This plug closes the spring end of a door closer's oil-filled barrel and carries the screw that sets the spring force. Measured inward from the barrel's end face, the barrel has an M34 x 1.5 thread to 6.5 mm, a relief to 9, a 31 mm sealing bore to 16, and then its 30 mm main bore. The adjusting screw has a 9.9 mm stem ending flush with the plug's outer face. Its 16 mm collar, 2.5 thick, bears against the plug 14 mm in. The stem's O-ring lies 8 to 9.6 mm in, and a shaft circlip needing 16.5 mm of room sits 1.4 to 2.4 mm in. Springs press on the collar with up to 2.7 kN while oil reaches 60 bar. Nothing may stand more than 0.5 mm proud of the barrel. We need 50,000 a year.

Oil on the 31 mm bore gives 4.5 kN and the springs add 2.7, so the thread holds about 7.2 kN. Over some 300 mm² of thread in shear that is 24 MPa, which 6061-T6 aluminium carries easily. It is turned from bar.

The thread is 9 mm long. Behind it a 30.9 mm spigot carries a groove 28 mm across and 3 wide, where a 28 x 2 O-ring is squeezed by 25% in the sealing bore. Chamfers of 0.5 mm lead the plug in.

A 10 mm bore guides the stem. The stem's 8 x 1.2 O-ring is 10.4 mm across in its groove, 0.4 more than the bore, and a sharp edge at the inner mouth could cut it as it is pushed in, and then it would leak. So this mouth has a smooth lead-in from 11 mm down to 10 over 1.5 mm; it ends 12.5 mm in, clear of the O-ring's place, and the collar still bears from 11 to 16 mm across. The outer recess, 17.5 mm across and 2.5 deep, hides the circlip. An inner recess 2 mm deep brings the collar's seat to 14 mm in a plug 16 mm long. Three 4 mm holes on a 12 mm radius take a pin spanner; they lie between the recess and the thread, so no hexagon has to project.

The part in CadQuery (millimetres):

```python
"""Spring plug."""

from math import radians, tan
import cadquery as cq

SPIGOT_D = 31
PLUG_D = 34
PLUG_THREAD_L = 9
PLUG_L = 16
PLUG_SEAL, PLUG_GROOVE, PLUG_GROOVE_AT = (28, 2), 3, 11
SPANNER_D = 4
SPANNER_DEPTH = 3.5
PLUG_SPANNER_R = 12
POWER_STEM = 10
RECESS_D = 17.5
RECESS_L = 2.5
STEM_L = 14
LEAD_IN_D = 11  # at the bore's inner mouth, for the stem's O-ring
LEAD_IN_L = 1.5


def drilled(d, depth):
    """The room that a twist drill leaves, with its 118 degree point."""
    return (
        cq.Workplane("XZ")
        .polyline([(0, -1), (d / 2, -1), (d / 2, depth), (0, depth + d / 2 / tan(radians(59)))])
        .close()
        .revolve(360, (0, 0, 0), (0, 1, 0))
    )


def make_end_plug():
    """Its outer face lies on z = 0."""
    spigot = SPIGOT_D - 0.1
    plug = (
        cq.Workplane("XY")
        .circle(PLUG_D / 2)
        .extrude(PLUG_THREAD_L)
        .edges("%CIRCLE")
        .chamfer(0.5)
        .faces(">Z")
        .workplane()
        .circle(spigot / 2)
        .extrude(PLUG_L - PLUG_THREAD_L)
        .faces(">Z")
        .edges()
        .chamfer(0.5)
    )
    groove = (
        cq.Workplane("XY", origin=(0, 0, PLUG_GROOVE_AT))
        .circle(PLUG_D / 2)
        .circle(PLUG_SEAL[0] / 2)
        .extrude(PLUG_GROOVE)
    )
    spanner_hole = drilled(SPANNER_D, SPANNER_DEPTH).val()
    spanner_holes = (
        cq.Workplane("XY")
        .polarArray(PLUG_SPANNER_R, 0, 360, 3)
        .eachpoint(lambda loc: spanner_hole.moved(loc))
    )
    return plug.cut(groove).cut(spanner_holes)


result = (
    make_end_plug()
    .faces("<Z")
    .workplane(origin=(0, 0, 0))
    .cboreHole(POWER_STEM, RECESS_D, RECESS_L)
    .faces(">Z")
    .workplane(origin=(0, 0, PLUG_L))
    .hole(RECESS_D, PLUG_L - STEM_L)
    .cut(cq.Solid.makeCone(POWER_STEM / 2, LEAD_IN_D / 2, LEAD_IN_L, cq.Vector(0, 0, STEM_L - LEAD_IN_L)))
)
```
